- Job: close the top of a drone's slide-in battery pack, and lock the pack in the aircraft so that a thumb can free it.
- Datum: the pack's front face, its centreline and the joint with the lower case (z 0).
- Case: 33 wide, 77 long, with walls of 1.1; the user must not be able to open the pack.
- Cell top at z 4.7, with a thermistor 0.5 thick taped to it; the cell needs at least 1 mm to swell.
- Charge board, 30 wide, y 1.3 to 12, top at z -2; it must be held down.
- Front sockets reach z 1.8: a blade socket 7 wide at x 0, and micro-USB B at x -9.5 in an opening of 8.4.
- The charger near (9.4, 5) runs warm and has a lamp to be seen.
- Tunnel roof: two rails at z 7.9; the lane between them, 13.6 wide, is free to z 13.8. A slot 10.6 wide in the tunnel's rear wall rises to z 11.9; the wall's inner face is at y 63.8.
- The pack weighs about 40 g and leaves rearward.
- 100,000 a year, plus spares.

A pack that clicks home needs a spring, and moulding the latch into the lid saves a piece. In ABS the lid is a tub 7.6 mm high with 1.1 mm walls, which leaves 1.8 mm over the cell and 1.3 mm over its thermistor.

The latch is a tongue 9 mm wide and 24.5 mm long, rooted on the roof and free at the rear. Its barb overlaps the tunnel's wall by 0.8 mm. Pressed near its end, it bends about 1.7 mm there to free the barb. That strains the root by some 0.9% and takes about 3 N, which ABS stands. The lid lies about 2.5 mm below the tongue's end and stops it from being overbent. A slide forms this gap.

Seven tabs run past the joint and centre the lid on the case, to which it is glued; the four at the sides reach down 2 mm to hold the charge board. Notches in the front clear both sockets, and three slots over the charger let heat and the lamp's light out.

The part in build123d (millimetres):

```python
"""Battery lid. Shut over the cell. The tongue above it carries a barb that catches behind the tunnel's rear wall, and a thumb pad; the lid is its stop.
The origin is the aircraft's: the pack's front face lies at y -18, and the joint with the lower case at z 27.4."""

import math
from build123d import *

DRAFT = 1.0
THIN = 1.1
BATTERY, BATTERY_Z = (16.5, -18, 59), (22, 27.4, 35)  # half width, front, rear; bottom, seam, top
CHARGE_Z = 24.6
USB_X = -9.5
LATCH_ROOT = 31
LATCH_BARB = 45.6
LATCH_END = 55.5
LATCH_HALF = 4.5
LATCH_Z = (37.4, 39)
LATCH_BITE = 0.8
PACK_VENTS = (9.4, -13, 3, 2.6)  # over the charger: middle, count, pitch
ACROSS = Plane.YZ  # outlines in (y, z), heights along x
AHEAD = Plane.XZ  # outlines in (x, z), heights along -y


def rect(x0, y0, x1, y1, r=0):
    return [(x0, y0, r), (x1, y0, r), (x1, y1, r), (x0, y1, r)]


def around(at, width, length, r=0):
    return rect(at[0] - width / 2, at[1] - length / 2, at[0] + width / 2, at[1] + length / 2, r)


def outline(points, inset=0.0):
    """A closed wire through corners (x, y) or (x, y, radius), set in by inset."""
    corners = [Vector(p[0], p[1]) for p in points]
    turn = math.copysign(1, sum(a.cross(b).Z for a, b in zip(corners, corners[1:] + corners[:1])))
    ends = []
    for k, p in enumerate(corners):
        a, b = (p - corners[k - 1]).normalized(), (corners[(k + 1) % len(corners)] - p).normalized()
        p += Vector(-a.Y - b.Y, a.X + b.X) * (turn * inset / (1 + a.dot(b)))
        radius = points[k][2] if len(points[k]) > 2 else 0
        if radius:
            radius = max(radius - inset * math.copysign(1, turn * a.cross(b).Z), 0.3)
            half = math.acos(a.dot(b)) / 2
            ends.append((p - a * radius * math.tan(half), p + (b - a).normalized() * radius * (1 / math.cos(half) - 1), p + b * radius * math.tan(half)))
        else:
            ends.append((p,))
    edges = []
    for here, there in zip(ends, ends[1:] + ends[:1]):
        edges += [Edge.make_three_point_arc(*here)] if len(here) == 3 else []
        edges.append(Edge.make_line(here[-1], there[0]))
    return Wire(edges)


def slab(points, start, end, draft=DRAFT, inset=0.0, on=Plane.XY):
    """An outline extruded from height start to end; it narrows toward end by the draft."""
    face, way = Face(on.offset(start) * outline(points, inset)), on.z_dir * (end - start)
    if not draft:
        return Solid.extrude(face, way)
    return Solid.extrude_taper(face if face.normal_at().dot(way) > 0 else -face, way, draft)


def bar(points, start, end, on=Plane.XY, inset=0.0):
    """An outline extruded without draft."""
    return slab(points, start, end, 0, inset, on)


def pair(*solids):
    """Features of the left side, and their mirror images."""
    return [*solids, *(s.mirror(Plane.YZ) for s in solids)]


def cut(*solids):
    add(list(solids), mode=Mode.SUBTRACT)


def keep(solid):
    add(solid, mode=Mode.INTERSECT)


def common(first, *others):
    """What several solids share."""
    with BuildPart() as part:
        add(first)
        for other in others:
            keep(other)
    return part.part


def seam_tab(at, inward, wall, height, depth=1.3, reach=2):
    """A rib on a shell's wall that runs on past the seam, with a lead-in, and lines the other shell up. at: on the outside of the seam."""
    face = wall + 0.08
    flank = [(wall / 2, 0.12), (face, 0.12), (face + 0.02, 0.7 - reach), (face + 0.4, -reach), (face + depth, -reach), (face + depth + 0.15, height), (wall / 2 + 0.2, height)]
    return Location(at, (0, 0, inward)) * common(bar(flank, -1, 1, AHEAD), slab(rect(0, -0.7, 5, 0.7), height, -reach, 0.6))


def battery_plan():
    half, front, rear = BATTERY
    return [(-half, front, 1.2), (half, front, 1.2), (half, rear, 3), (-half, rear, 3)]


def battery_ports(start, end, grow=0.0):
    """Notches in the front wall for the blade socket and the micro-USB B socket."""
    return [bar(around((x, BATTERY[1]), width + grow, 4), start, end) for x, width in ((0, 7.4), (USB_X, 8.4))]


def pack_vents(start, end):
    """They cool the charger, and its lamp shows through them."""
    x, y, count, pitch = PACK_VENTS
    return [bar(around((x + (k - (count - 1) / 2) * pitch, y), 1.3, 5.6, 0.6), start, end) for k in range(count)]


def latch_room(grow=0.0):
    """Between the lid and its tongue."""
    top, under, end = BATTERY_Z[2], LATCH_Z[0], BATTERY[2] + 15
    rise = (end - LATCH_ROOT) * math.tan(math.radians(0.7))
    return bar([(LATCH_ROOT, top + 0.3), (BATTERY[2], top - 0.01), (BATTERY[2], top - grow), (end, top - grow), (end, under - 0.2 + rise), (LATCH_ROOT, under - 0.2, 0.8)], -LATCH_HALF - 1, LATCH_HALF + 1, ACROSS)


half, front, rear = BATTERY
_, seam, top = BATTERY_Z
back, barb = LATCH_Z[1], LATCH_Z[1] + 0.3 + LATCH_BITE
flank = [(LATCH_ROOT - 2.1, top - 0.1), (LATCH_ROOT - 1.9, back, 1.5), (LATCH_BARB - 3.4, back), (LATCH_BARB - 0.6, barb), (LATCH_BARB, barb), (LATCH_BARB, back), (LATCH_END, back), (LATCH_END, top - 0.1)]
with BuildPart() as part:
    add(slab(battery_plan(), seam, top))
    chamfer(part.edges().group_by(Axis.Z)[-1], 0.8)
    cut(slab(battery_plan(), seam, top - THIN, DRAFT, THIN), *battery_ports(seam, CHARGE_Z + 4.8), *pack_vents(top - THIN, top))
    add(common(bar(flank, -6, 6, ACROSS), slab(rect(-LATCH_HALF, 0, LATCH_HALF, rear), top - 0.1, barb + 1)) - latch_room())
    add([slab(around((0, LATCH_END - 1 - 2.2 * k), 2 * LATCH_HALF - 1, 1.2), back - 0.1, back + 0.6, 10) for k in range(2)])
    # tabs that centre the lid; those at the sides hold the charge board down
    height = top - seam - THIN + 0.2
    add(pair(*(seam_tab((half, y, seam), 180, THIN, height, 1.2, seam - CHARGE_Z - 0.8) for y in (-13.2, -7.4)), seam_tab((10, rear, seam), -90, THIN, height, 1.1)))
    add(seam_tab((12.6, front, seam), 90, THIN, height, 1.1, 1.2))

result = part.part
```
